A coffee kiosk has a robot arm on a short pedestal, which stands on a 2 mm worktop. The sheet can't carry the arm, so this part ties the pedestal to the welded steel frame below. Datum: the arm's axis, at the worktop's underside.

- Two 40 mm square steel tubes run left to right under the worktop. Their facing sides are 62 mm in front of and behind the axis, and their tops touch the worktop.
- The pedestal's foot is 10 mm thick. Four M10 x 25 screws come down through foot and worktop, at 95 mm left and right and 40 mm front and back.
- There is no access for a spanner from below once the kiosk is built.
- Load: 260 N of weight, and 157 N m of tipping or twisting at the drives' peak.
- 200 a year.

The pad has to bridge 124 mm between two tubes and give four M10 screws a thread that needs no nut. I cut it by laser from S235 plate, which welds to the frame, and make it exactly as wide as the gap so that both long edges are welded to the tubes, flush with their tops.

Tipping across the short spacing pulls each screw with 157 / 0.08 / 2 = 0.98 kN. That hardly bends a plate of this span, so the thread sets the thickness. The screws reach 25 - 12 = 13 mm below the worktop, and 12 mm of plate, tapped right through, uses nearly all of it. At 240 mm long, the plate leaves 25 mm from each hole's centre to its end.

CAD program (CadQuery, mm):

```python
"""Arm pad. z = 0 is its underside, 12 mm below the brief's datum; its top touches the worktop."""

import cadquery as cq

TUBE = 40
CELL_Y = 490
ARM_RAIL_Y = 326
ARM_PAD_T = 12
PEDESTAL_BOLTS = (190, 80)

result = (
    cq.Workplane("XY")
    .rect(240, CELL_Y - ARM_RAIL_Y - TUBE)
    .extrude(ARM_PAD_T)
    .edges("|Z")
    .fillet(3)
    .faces(">Z")
    .workplane(origin=(0, 0, ARM_PAD_T))
    .rarray(*PEDESTAL_BOLTS, 2, 2)
    .hole(10)
)
```
